Between two frame plates of a drone, 60 mm apart, this part holds the top of a landing leg, a tube 28 mm outside with a 0.8 mm wall. From the point where the leg's axis crosses the lower plate's upper face, two M4 bolts pass through both plates 21 mm to either side, on a line turned 34° from crosswise with its outer end toward the drone's middle, the leg leans 20° square to that line, foot away from the middle, ends 48 mm up its axis, and has a cross hole for an M4 bolt 36 mm up, which runs fore and aft, square to the leg. A bad landing pushes the foot up with 589 N at a point 324 mm below and 118 mm aside; a broken leg must come out downward with the frame closed, a thin sensor lead runs up inside it, and 200 are wanted yearly.

A leaning bore between two level faces is awkward to machine but free to print, so this is PA12, made by nylon powder printing.

A 36 mm barrel surrounds a 28.4 mm bore. The landing moment is 589 N × 118 mm = 69.5 N m, and over 48 mm of bore the peak pressure is 6 × 69,500 / (28 × 48²) = 6.5 MPa. The leg's end stops on a shoulder, where 553 N along the leg gives 8 MPa on the tube's rim. Above it a 22 mm hole and a notch lead the sensor wire out.

The two ears are full-height columns, so the frame bolts clamp the plates against 60 mm of solid material.

For the cross bolt there is a spot face on one side and a hexagon pocket on the other, 6.96 mm across flats. The pocket keeps the nut from turning, but a press fit alone wouldn't surely hold it in: the nominal squeeze is 0.04 mm at most, an M4 nut may measure only 6.78 mm, and a printed pocket strays by 0.2 mm or more. A loose nut would be pushed out by the entering bolt, so each nut is bonded in with a little epoxy on its flats, kept off the thread, which cures before the block goes into the frame. In a tight pocket a bolt draws the nut home; a pocket 0.2 mm wide of its size leaves the smallest nut 0.19 mm a side, which the epoxy fills. One key from outside then frees the leg.

The model, in build123d:

```python
"""Right leg block."""

import math
from functools import cache
from build123d import *

def sin(angle):
    return math.sin(math.radians(angle))


def cos(angle):
    return math.cos(math.radians(angle))


def circle_of(radius, angles):
    return [(radius * cos(a), radius * sin(a)) for a in angles]


CLEAR = {3: 3.4, 4: 4.5, 5: 5.5, 6: 6.6}  # clearance holes
NUT = {4: (7, 3.2), 5: (8, 4.7), 6: (10, 3), 12: (18, 6)}  # across flats, high
GAP = 60
LEG_LEAN, LEG_BEARING, LEG_D = 20, 34, 28
LEG_ABOVE = 48
LEG_BOLT = 36
BLOCK_D = 36
BLOCK_BOLT = 21
BLOCK_SEAT = 19
PRINT_PLAY = 0.4
LEAD_NOTCH = 9
LEG_UP = Vector(-sin(LEG_LEAN) * sin(LEG_BEARING), sin(LEG_LEAN) * cos(LEG_BEARING), cos(LEG_LEAN))
RISING = (Align.CENTER, Align.CENTER, Align.MIN)
X = Vector(1, 0, 0)
Y = Vector(0, 1, 0)


def facing(at, direction):
    """A place whose z looks along direction."""
    return Plane(at, z_dir=direction).location


def leg_plane(side):
    """A front leg where it meets the lower plate: z up the leg, x outward, square to it."""
    up = Vector(side * LEG_UP.X, LEG_UP.Y, LEG_UP.Z)
    return Plane((0, 0, 0), x_dir=X * side - up * LEG_UP.X, z_dir=up)


@cache
def make_right_leg_block():
    leg = leg_plane(1)
    ears = circle_of(BLOCK_BOLT, (LEG_BEARING, LEG_BEARING + 180))
    with BuildPart() as p:
        with BuildSketch(leg.offset(-15)):
            Circle(BLOCK_D / 2)
        extrude(amount=GAP + 35)
        with BuildSketch():
            SlotCenterToCenter(2 * BLOCK_BOLT, 11, rotation=LEG_BEARING)
        extrude(amount=GAP)
        with Locations(leg.location * facing((0, 0, LEG_BOLT), Y)):
            Cylinder(6, 2 * BLOCK_SEAT)
            Cylinder(6, BLOCK_SEAT + NUT[4][1], align=RISING)
        Box(4 * BLOCK_D, 4 * BLOCK_D, GAP, align=RISING, mode=Mode.INTERSECT)
        with BuildSketch(leg.offset(LEG_ABOVE)):
            Circle((LEG_D + PRINT_PLAY) / 2)
        extrude(amount=-GAP - 15, mode=Mode.SUBTRACT)
        with Locations(leg):
            Hole(LEG_D / 2 - 3)
        with Locations(leg.location * facing((0, 0, LEG_BOLT), Y)):
            Hole(4.2 / 2)
        with Locations(leg.location * facing((0, -BLOCK_SEAT, LEG_BOLT), -Y)):  # spot face
            Cylinder(6.5, BLOCK_SEAT, align=RISING, mode=Mode.SUBTRACT)
        with BuildSketch(Plane(leg.location * facing((0, BLOCK_SEAT, LEG_BOLT), Y))):  # the nut is bonded in, so that a leg is changed from outside
            RegularPolygon(NUT[4][0] / 2 - 0.02, 6, major_radius=False)
        extrude(amount=BLOCK_SEAT, mode=Mode.SUBTRACT)
        with Locations(leg.z_dir * GAP / LEG_UP.Z):  # way for the sensor lead
            Box(LEAD_NOTCH, BLOCK_D, LEAD_NOTCH, align=(Align.CENTER, Align.MIN, Align.MAX), mode=Mode.SUBTRACT)
        with Locations(*ears):
            Hole(CLEAR[4] / 2)
    return p.part


result = make_right_leg_block()
```
